In a robot's wrist, this shaft takes torque from a bevel wheel to a 78-tooth, module 1 output gear (profile shift −0.4 mm) whose axis is 46 mm away. Measure forward from the rear face of its ball bearing (8 × 16 × 5 mm). A drawn-cup needle bearing for a 12 mm shaft, without an inner ring, sits from 20 to 30 mm, and the output gear's teeth from 31.5 to 41.5 mm. The bevel wheel's 8 mm bore reaches from the datum to 17.5 mm behind it, and has a flat 3 mm from its centre, from 6 to 16.5 mm back, and a set screw 9.5 mm back. The spur ratio is 5.57:1. At peak the shaft carries 7.2 N m; it runs at up to 690 rpm in grease. One per robot, 2,000 a year.

The needles roll directly on the shaft, and the teeth carry 7.2 / 0.007 = 1,030 N. Both need a hard surface over a tough core, so I use 16MnCr5: turned, hobbed, case hardened, then ground on the journals.

A ratio of 5.57 to 78 teeth means 14 on the pinion. That few would be undercut, so the profile is shifted outward by 0.4 mm. The root diameter then comes to 12.3 mm, just above the 12 mm journal, and the hob can run out over it. The teeth are 12 mm long and overlap the gear by 1 mm at each end.

The shaft steps down from 12 to 10 mm and then to 8 mm, and the 10 mm shoulder locates the ball bearing. The inner ring of an 8 × 16 × 5 mm bearing takes a shoulder of about 10 mm; the plain 12 mm journal would stand 1 mm higher all round and rub on the shield or outer ring, which don't turn. The 10 mm step is 1 mm long, which keeps the journal clear of them, and it takes nothing from the needles, which only start 15 mm from the shoulder. A flat 1 mm deep drives the bevel wheel. Counting only the 7 mm round inside it, torsion is about 107 MPa at peak.

The model, in CadQuery:

```python
"""Pinion shaft. z runs forward along its axis; the ball bearing's rear face, the brief's datum, is at z = 24.5."""

import math
import cadquery as cq

LEAD_IN = 0.5


def polar(radius, angle):
    return radius * math.cos(math.radians(angle)), radius * math.sin(math.radians(angle))


TIGHT = 0.02
SPUR_TEETH = (14, 78)
MODULE = 1
SHIFT = 0.4
BACKLASH = 0.02
FLAT = 0.5  # depth of a flat under a set screw; one that drives a flatted bore is twice as deep
SMALL_BEARING = (8, 16, 5)
NEEDLE_BEARING = (12, 16, 10)
LAY_BEARINGS = (24.5, 44.5)
GEAR_X = 56
GEAR_WIDTH = 10


def tooth_flank(teeth, shift, backlash):
    """Radius and half angle of an involute tooth, from root to tip."""
    pressure = math.radians(20)
    pitch = MODULE * teeth / 2
    base, root, tip = pitch * math.cos(pressure), pitch + MODULE * (shift - 1.25), pitch + MODULE * (shift + 1)
    at_base = (MODULE * (math.pi / 2 + 2 * shift * math.tan(pressure)) - backlash) / (2 * pitch) + math.tan(pressure) - pressure
    rolls = [(r, math.acos(min(base / r, 1))) for r in (root + (tip - root) * k / 5 for k in range(6))]
    return [(r, math.degrees(at_base - math.tan(roll) + roll)) for r, roll in rolls]


def gear(teeth, shift, z0, z1):
    flank = tooth_flank(teeth, shift, BACKLASH)
    flank[0] = (flank[0][0], flank[0][1] + math.degrees(0.18 * MODULE / flank[0][0]))  # root radius
    outline = cq.Workplane("XY", origin=(0, 0, z0))
    for k in range(teeth):
        at = 360 * k / teeth
        rising, falling = [polar(r, at - a) for r, a in flank], [polar(r, at + a) for r, a in flank[::-1]]
        outline = outline.lineTo(*rising[0]) if k else outline.moveTo(*rising[0])
        outline = (
            outline.spline(rising[1:], includeCurrent=True)
            .threePointArc(polar(flank[-1][0], at), falling[0])
            .spline(falling[1:], includeCurrent=True)
        )
    return outline.close().extrude(z1 - z0)


PINION_END = 7.5
PINION_FLAT = 19
PINION_SHOULDER = (10, 1)  # diameter and length of the step that bears on the ball bearing's inner ring alone
PINION_TEETH = (GEAR_X - 1, GEAR_X + GEAR_WIDTH + 1)


def pinion_shaft_profile():
    end, seat, race = (SMALL_BEARING[0] - TIGHT) / 2, (SMALL_BEARING[0] + TIGHT / 5) / 2, NEEDLE_BEARING[0] / 2
    step, collar = LAY_BEARINGS[0], LAY_BEARINGS[0] + SMALL_BEARING[2]
    shoulder, journal = PINION_SHOULDER[0] / 2, collar + PINION_SHOULDER[1]
    return [(end - LEAD_IN, PINION_END), (end, PINION_END + LEAD_IN), (end, step), (seat, step), (seat, collar), (shoulder, collar), (shoulder, journal), (race, journal), (race, PINION_TEETH[0])]


r = SMALL_BEARING[0] / 2
shaft = (
    cq.Workplane("XZ")
    .polyline([(0, PINION_END), *pinion_shaft_profile(), (0, PINION_TEETH[0])])
    .close()
    .revolve(360, (0, 0, 0), (0, 1, 0))
)
shaft = shaft.union(gear(SPUR_TEETH[0], SHIFT, *PINION_TEETH))

# driven by the bevel wheel
flat = cq.Workplane("XY", origin=(r - 2 * FLAT, -r, PINION_END)).box(
    1 + 2 * FLAT, 2 * r, PINION_FLAT - PINION_END, centered=False
)

result = shaft.cut(flat)
```
